All leads of a spray machine meet in one enclosure on the outside of its rear wall, a 1.2 mm steel sheet.

Datum: a point on the wall; x sideways, y up.

- Through the wall: four M50 glands at y -235, x ±37.5 and ±112.5.
- Room: other fittings begin at x ±330; the wall's bay ends at y -320 and +640.
- Inside: a board 170 x 100 mm, a valve block 240 x 136 x 60 mm, a terminal rail 460 mm long.
- Plugs: twelve M23 sockets in pairs for six motors, with M20 necks and 28 mm flanges; two M40 sockets with 50 mm flanges; five M22 fittings for cables, air in and air out.
- Solvent air outside: closed, earthed, with a removable lid whose 26 mm rim laps the box by 23 mm.
- About 16 kg with its lid and contents. 40 a year.

The terminal rail sets the width, 500 mm. At 600 mm high, the rail lies above board and valves, which sit side by side, and the glands below them, with space for bends, and the lower edge at y -300 stays in the bay.

The plugs set the depth. The M23 sockets stand in two rows at 45 and 85 mm from the wall, so their flanges end at 99. The lid's rim begins at 107 on a depth of 130 mm. M40 and M22 fittings share the lower side at 70 mm, where drips run off.

One blank of 1.5 mm DC01 is laser-cut with all its holes and folded up on four sides. That leaves only four corners to seal before powder coating; a box of loose walls would have four more seams.

Four 6.6 mm holes, 440 x 540 mm apart, take M6 screws to the wall. The contents sit on twelve pressed standoffs, which need 4.2 mm holes. A 6 mm hole takes the earth stud, and four small ones in the sides take the lid's screws.

The box measures 500 x 600 mm outside. A lid of just that size inside won't slip on once both are coated, so the lid's designer is asked for 502 x 602 mm inside, for 1 mm of play on each side. The lid's foam gasket is to reach as far out, so that the box's rim still meets it when the lid sits to one side. In 1.5 mm sheet the lid is then 505 x 605 mm outside, and its lower edge at y -302.5 stays in the bay.

The part in CadQuery (millimetres):

```python
"""Junction box. Its corners are drawn open, and sealed before coating"""

import cadquery as cq

SIDES = (-1, 1)


def grid(dx, dy, x=0, y=0):
    return [(x + i * dx / 2, y + j * dy / 2) for i in SIDES for j in SIDES]


def row(pitch, count, middle=0):
    return [middle + (k - (count - 1) / 2) * pitch for k in range(count)]


CLEAR = {3: 3.4, 4: 4.5, 5: 5.5, 6: 6.6, 8: 9, 10: 11}  # clearance holes; a hole at the screw's own size is tapped
TAPPING_PILOT = 3.2
BUTTON_NECK = 22
SOCKET_NECK = 40
NECK_PLAY = 0.4
SCANNER_GLAND = 0
BOX_W, BOX_H, BOX_T, BOX_RETURN = 500, 600, 1.5, 130  # folded sheet and the height of each return
BOX_BOLTS, LID_SCREWS, LID_SCREW_Z = grid(440, 540), row(400, 2), 118
BOX_GLANDS = [(x, -235) for x in row(75, 4)]
BOX_GLAND_NECK = 50
DRIVE_SOCKETS, DRIVE_SOCKET_NECK, MOTOR_SOCKET_Z, ENCODER_SOCKET_Z = row(40, 6, -70), 20, 85, 45  # X, Y, Z, A, B and the table
BOX_SOCKETS = (-165, -100)
FAN_GLANDS = (125, 75)
AIR_INLET = 175
SOCKET_Z = 70
AIR_OUTLET = 220  # the valves' spent air leaves the sealed box through a silencer
BOARD_AT = (-120, 60)
BOARD_HOLES = grid(160, 90) + [(0, y) for y in row(62, 2)]
VALVES_AT, VALVE_HOLES, TERMINALS_AT, TERMINAL_HOLES = (105, 60), grid(226, 60), (0, 210), [(x, 0) for x in row(440, 2)]
STANDOFF_D = 4.2
BOX_EARTH = (200, 160)


def channel(plane, width, length):
    """The face lies on z = 0 and two returns stand up, with an inside radius of one thickness."""
    t, r = BOX_T, 2 * BOX_T
    w = width / 2
    return (
        cq.Workplane(plane)
        .moveTo(-w + r, 0)
        .lineTo(w - r, 0)
        .tangentArcPoint((w, r), relative=False)
        .lineTo(w, BOX_RETURN)
        .lineTo(w - t, BOX_RETURN)
        .lineTo(w - t, r)
        .tangentArcPoint((w - r, t), relative=False)
        .lineTo(-w + r, t)
        .tangentArcPoint((-w + t, r), relative=False)
        .lineTo(-w + t, BOX_RETURN)
        .lineTo(-w, BOX_RETURN)
        .lineTo(-w, r)
        .tangentArcPoint((-w + r, 0), relative=False)
        .close()
        .extrude(length / 2, both=True)
    )


STANDOFFS = [(x + u, y + v) for (x, y), holes in ((BOARD_AT, BOARD_HOLES), (VALVES_AT, VALVE_HOLES), (TERMINALS_AT, TERMINAL_HOLES)) for u, v in holes]

floor = cq.Workplane("XY")
left = cq.Workplane("YZ", origin=(-BOX_W / 2, 0, 0))
front = cq.Workplane("XZ", origin=(0, -BOX_H / 2, 0))

box = channel("XZ", BOX_W, BOX_H - 4 * BOX_T).union(channel("YZ", BOX_H, BOX_W - 4 * BOX_T))

box = (
    box.copyWorkplane(floor)
    .pushPoints(BOX_BOLTS).circle(CLEAR[6] / 2).cutBlind(BOX_T)
    .copyWorkplane(floor)
    .pushPoints(BOX_GLANDS).circle((BOX_GLAND_NECK + NECK_PLAY) / 2).cutBlind(BOX_T)
    .copyWorkplane(floor)
    .pushPoints(STANDOFFS).circle(STANDOFF_D / 2).cutBlind(BOX_T)
    .copyWorkplane(floor)
    .pushPoints([BOX_EARTH]).circle(6 / 2).cutBlind(BOX_T)  # plain, for a clinch stud
)

box = (
    box.copyWorkplane(left)
    .pushPoints([(y, z) for y in DRIVE_SOCKETS for z in (MOTOR_SOCKET_Z, ENCODER_SOCKET_Z)])
    .circle((DRIVE_SOCKET_NECK + NECK_PLAY) / 2)
    .cutBlind(BOX_T)
    .copyWorkplane(front)
    .pushPoints([(x, SOCKET_Z) for x in BOX_SOCKETS])
    .circle((SOCKET_NECK + NECK_PLAY) / 2)
    .cutBlind(-BOX_T)
    .copyWorkplane(front)
    .pushPoints([(x, SOCKET_Z) for x in (*FAN_GLANDS, SCANNER_GLAND, AIR_INLET, AIR_OUTLET)])
    .circle((BUTTON_NECK + NECK_PLAY) / 2)
    .cutBlind(-BOX_T)
    .copyWorkplane(left)
    .pushPoints([(y, LID_SCREW_Z) for y in LID_SCREWS])
    .circle(TAPPING_PILOT / 2)
    .cutBlind(BOX_W)
)

result = box
```
